Two of these side by side form the strut of a locking clamp, each pushed endwise with 3.64 kN, so 4,000 are needed a year. The strut joins two pins 31.75 mm apart, whose ends are 9.555 mm in diameter and must not turn in it; from the clamp's mid-plane, the pins' shoulders put its inner face at 4.35 mm, and a fixed side plate begins at 8 mm. Around one pin a shoulder of the rod end stands 12.7 mm away, around the other the arm leaves a radius of 13.5 mm, and at the first pin the outer face must also close an open roller cup 18.95 mm across and keep its needles in.

The load runs straight between two holes, so a flat strip with round ends is enough. It is laser-cut from C45 and hardened; the faces are ground, then the bores, in pairs, so both links of a clamp match.

Thickness is 3.2 mm, which leaves 0.45 mm to the side plate. The end radius is 11.1 mm. That clears the rod end's shoulder by 1.6 mm and the arm's seat by 2.4 mm, and covers the roller cup with 1.6 mm to spare all round. The needles' ends rub on this face, another reason for hard, ground steel.

The holes are 9.525 mm, a 0.03 mm press on the pins, so pins and links turn as one frame. Chamfers of 0.4 mm on both faces lead the pins in and leave 2.4 mm of bearing length: 3,640 / (9.525 × 2.4) = 159 MPa. Across the full 22.2 mm width the compression is only 51 MPa.

The part in CadQuery (millimetres):

```python
"""Link. Both links are pressed on both pins, like a chain's outer plates, and so lie in line."""

import cadquery as cq

LEAD_IN = 0.4  # chamfer on bores and shaft ends
CRANK = LINK = 31.75
LINK_R, LINK_T = 11.1, 3.2
PIN_END_D = 9.525


def rims(part, d):
    """The circular edges of that diameter."""
    return part.edges("%CIRCLE").filter(lambda e: abs(e.radius() - d / 2) < 1e-4)


link = (
    cq.Workplane("XY")
    .center(LINK / 2, 0)
    .slot2D(LINK + 2 * LINK_R, 2 * LINK_R)
    .extrude(LINK_T)
)
link = link.cut(
    cq.Workplane("XY")
    .pushPoints([(0, 0), (LINK, 0)])
    .circle(PIN_END_D / 2)
    .extrude(LINK_T)
)
link = rims(link, PIN_END_D).chamfer(LEAD_IN)

result = link
```
